Small job: the landing foot of a 61 g toy quadcopter. Four per aircraft, so 400,000 a year.

Each foot fits the closed lower end of a hollow plastic leg. Taking the floor as datum, the leg's end face is 2.5 mm up and 5.3 mm across. Its end wall is 0.8 mm thick with a central 2.6 mm hole, and inside there is a bore of 3.75 mm, free for at least 5 mm. The foot goes in from below by hand, without glue, and must not fall out in use. It should grip a smooth table, leave no marks, and soften landings, including a 1 m fall that may come down on one foot.

Grip, cushioning and a push fit by hand all call for a rubbery material, and TPE can be injection moulded at 400,000 a year without a curing step.

The pad is 2.5 mm high and 5.2 mm across at its shoulder, just inside the leg's end, so the landing load passes from shoulder to end face and not through the neck. It narrows towards the floor and has a 1 mm rounded edge.

Above it a 2.6 mm neck fills the hole through the 0.8 mm wall. The mushroom head is 3.6 mm across: 0.5 mm a side catches behind the wall, yet it still fits the 3.75 bore. Its tip tapers to 1.8 mm, so it starts easily and squeezes through. The head would be an undercut along the axis, so the foot is moulded on its side and parted through its axis.

CAD program (build123d, mm):

```python
"""Foot. A pad with a mushroom head that snaps through the end of a leg; its shoulder takes the landing."""

from build123d import *

DOOR_WALL = 0.8
FOOT_D, FOOT_HIGH, FOOT_NECK, FOOT_BARB = 5.2, 2.5, 2.6, 0.5

neck, head = FOOT_NECK / 2, FOOT_HIGH + DOOR_WALL
with BuildPart() as part:
    with BuildSketch(Plane.XZ):
        Polygon((0, 0), (FOOT_D / 2 - 0.5, 0), (FOOT_D / 2, FOOT_HIGH), (neck, FOOT_HIGH), (neck, head), (neck + FOOT_BARB, head),
                (neck + FOOT_BARB, head + 0.6), (neck - 0.4, head + 2), (0, head + 2), align=None)
    revolve(axis=Axis.Z)
    fillet(part.edges().sort_by(Axis.Z)[0], 1)

result = part.part
```
